After winding, something has to close each stator slot so that no wire can reach the rotor, whose surface runs at radius 49 mm. Radii are from the motor's axis.

The slot's mouth is 2.6 mm wide from radius 50 to 50.8. Behind it two sloping shoulders open to 4.5 mm at radius 52. From there the sides spread at 10 degrees to each other and carry a 0.5 mm insulating liner, open toward the mouth. Stack length is 200 mm, and the liner stands out 3 mm at each end. The slot is a little under half full of copper.

The part goes in from the end of the stack, over the finished winding, and is then fixed with resin. It has to insulate at about 540 V and 130 °C. Each motor has 36 slots; we make 800 motors a year.

A flat strip would close the mouth but leave a seam at the liner's edges, where a wire could creep through to the steel. So the wedge is a cap: a thin roof with two legs that run down inside the liner to radius 56. They overlap it by 4 mm.

The roof lies at radius 51 and is trimmed to the shoulders. It is 2.9 mm across at its face and widens to 3.4 mm, against the 2.6 mm mouth, so it can't slip through toward the rotor. It ends 1 mm short of the stator's bore.

Roof and legs are 0.5 mm thick. That costs little copper room, and the hollow between the legs still holds wires. The section is constant, so PET channel is cut to 206 mm, level with the liner's ends. PET insulates and suits the 130 °C limit.

The model, in CadQuery:

```python
"""Slot wedge."""

import math
import cadquery as cq

SHEETS = 400
SHEET_T = 0.5
STATOR_BORE = 100
SLOTS = 36
TOOTH_W = 4.6
SLOT_MOUTH = 2.6
SLOT_LIP = 50.8
SLOT_FROM = 52
SLOT_TO = 71
LINER_T, LINER_CUFF = 0.5, 3
WEDGE_FROM, WEDGE_TO = 51, 56  # a cap that seats on the teeth's shoulders and laps 4 inside the liner
STACK_L = SHEETS * SHEET_T
SLOT_ANGLE = 360 / SLOTS


def slot_half_width(radius, inset=0):
    """Half a slot's width between parallel-sided teeth."""
    half = math.radians(SLOT_ANGLE / 2)
    return radius * math.tan(half) - (TOOTH_W / 2 + inset) / math.cos(half)


def slot_corners():
    """One slot, lying along x, from its mouth round to its mouth."""
    side = [(STATOR_BORE / 2 - 1, SLOT_MOUTH / 2), (SLOT_LIP, SLOT_MOUTH / 2), (SLOT_FROM, slot_half_width(SLOT_FROM)), (SLOT_TO, slot_half_width(SLOT_TO))]
    return [(x, -y) for x, y in side] + side[::-1]


def slot_body(inset, start, end, length):
    near, far = slot_half_width(start, inset), slot_half_width(end, inset)
    return (
        cq.Workplane("XY")
        .polyline([(start, -near), (end, -far), (end, far), (start, near)])
        .close()
        .extrude(length)
    )


wedge_l = STACK_L + 2 * LINER_CUFF
slot = cq.Workplane("XY").polyline(slot_corners()).close().extrude(wedge_l)

wedge = (
    slot_body(LINER_T, WEDGE_FROM, WEDGE_TO, wedge_l)
    .intersect(slot)
    .cut(slot_body(2 * LINER_T, WEDGE_FROM + LINER_T, WEDGE_TO + 1, wedge_l))
)

result = wedge
```
